Under the nose of a plug-in module, this piece frees the cage's sprung tongue from a fixed catch. Measured from the module's front and underside, the catch face is at 11.5 mm, 2.6 mm wide and 0.65 mm deep; the tongue lies against the underside from about 9 mm back and resists with 11 N. The piece slides in a channel 5.0 mm wide whose ceiling is 0.7 mm up, over lips 4.0 mm apart and 1.15 mm down. Two ends of 0.8 mm wire drive it both ways on a 2.0 mm radius about an axis at 1.9 mm, 0.3 mm up, from 36 degrees ahead of plumb to 56 degrees behind. A tooth 1.6 mm wide, with its rear face at 1.22 mm, stops it in front. We need 200,000 a year.

The wire travels 2.8 mm along the module. Less 0.2 mm of play in its slot, it moves this piece about 2.6 mm, and in that travel the piece must push the tongue deeper than the catch. I die-cast it in zinc with nickel plating, parted at its flat top and with no undercut, so the mould needs no side core.

The rear end is a 40 degree wedge, 4.8 mm wide. A 2.8 mm notch lets it pass both sides of the 2.6 mm catch, whose face is the last stop, 0.1 mm beyond where the wire leaves the piece. The flat ahead of the wedge is 1.05 mm down. After 0.05 mm of upward play it is still 0.35 mm deeper than the catch, and a tongue lying on a flat does not drive the piece back.

With friction of 0.3, the 11 N tongue asks about 20 N of push. At the front, a yoke with a 1.0 mm slot takes the wire. The slot is open below, because the wire dips to 2.1 mm under the module in mid-swing. The yoke narrows to 3.2 mm to pass between the lips, and a front notch fits round the stop tooth.

The model, in CadQuery:

```python
"""Latch slider. The SFP sliding actuator: the cranks at the wire's two ends drive its yoke both ways, and its forked wedge presses the cage's tongue down off the catch.

The tongue then lies on its flat underside and doesn't push the wire back. The stop tooth in front and the catch behind limit its travel."""

from math import atan2, radians, sin, tan
import cadquery as cq

LENGTH = 56.5
STOP_X = LENGTH - 47.5  # shoulder that meets the cage
HOOK_X = LENGTH - 45
HOOK_W = 2.6
GAP = 0.05
CLEAR = 0.1
ROOM = 0.2
DRAFT = 0.6
CAST_R = 0.4
CHIN_Z = 0.7
MIDDLE_W = 1.6
WIRE = 0.8
PIVOT = (1.9, CHIN_Z - WIRE / 2)
SWING = 92
THROW = 2.0
CRANK_ANGLE = -36
CRANK_X, CRANK_OPEN_X = (PIVOT[0] + THROW * sin(radians(CRANK_ANGLE + swing)) for swing in (0, SWING))
STROKE = CRANK_OPEN_X - CRANK_X
SLIDER_W, SLIDER_Z, WIDE_X, WEDGE_ANGLE, WEDGE_TIP = 4.8, -1.05, (2.5, 2.9), 40, 0.4
YOKE_W, YOKE_Z, YOKE_T, YOKE_TOP = 3.2, -2.0, 0.7, -0.25
YOKE_X = (CRANK_X - WIRE / 2 - CLEAR, CRANK_X + WIRE / 2 + CLEAR)


def both_sides(left):
    """The corners of one half, followed by their mirror images about x."""
    return left + [(x, -y) for x, y in reversed(left)]


top, front, run = CHIN_Z - GAP, YOKE_X[0] - YOKE_T, 1 / tan(radians(WEDGE_ANGLE))
tip, fork, notch = STOP_X + WEDGE_TIP * run, MIDDLE_W / 2 + CLEAR, HOOK_W / 2 + CLEAR


def plan(inset):
    """The slider seen from above, with every side moved into the material by inset."""
    flare = atan2((SLIDER_W - YOKE_W) / 2, WIDE_X[1] - WIDE_X[0])
    shift = inset * tan(flare / 2)
    return both_sides([
        (YOKE_X[1] + inset, fork + inset),
        (front + inset, fork + inset),
        (front + inset, YOKE_W / 2 - inset),
        (WIDE_X[0] + shift, YOKE_W / 2 - inset),
        (WIDE_X[1] + shift, SLIDER_W / 2 - inset),
        (tip - inset, SLIDER_W / 2 - inset),
        (tip - inset, notch + inset),
        (HOOK_X - STROKE - inset, notch + inset),
    ])


# drafted body, narrower toward the bottom
body = (
    cq.Workplane("XY", origin=(0, 0, top))
    .polyline(plan(0)).close()
    .workplane(offset=YOKE_Z - top)
    .polyline(plan((top - YOKE_Z) * tan(radians(DRAFT)))).close()
    .loft(ruled=True)
)

# side profile: yoke, flat underside and wedge
profile = (
    cq.Workplane("XZ")
    .polyline([
        (front, top), (front, YOKE_Z), (YOKE_X[1] + YOKE_T, YOKE_Z), (WIDE_X[0], SLIDER_Z),
        (STOP_X + SLIDER_Z * run, SLIDER_Z), (tip, WEDGE_TIP), (tip, top),
    ])
    .close()
    .extrude(SLIDER_W, both=True)
    .edges("|Y").filter(lambda e: abs(e.Center().z - SLIDER_Z) < 0.01).fillet(CAST_R)
    .edges("|Y").filter(lambda e: abs(e.Center().z - YOKE_Z) < 0.01).fillet(ROOM)
)

# pocket for the cranks
pocket = (
    cq.Workplane("XY", origin=(sum(YOKE_X) / 2, 0, YOKE_Z))
    .rect(YOKE_X[1] - YOKE_X[0], 2 * YOKE_W)
    .extrude(YOKE_TOP - YOKE_Z, taper=DRAFT)
)

result = body.intersect(profile).cut(pocket)
```
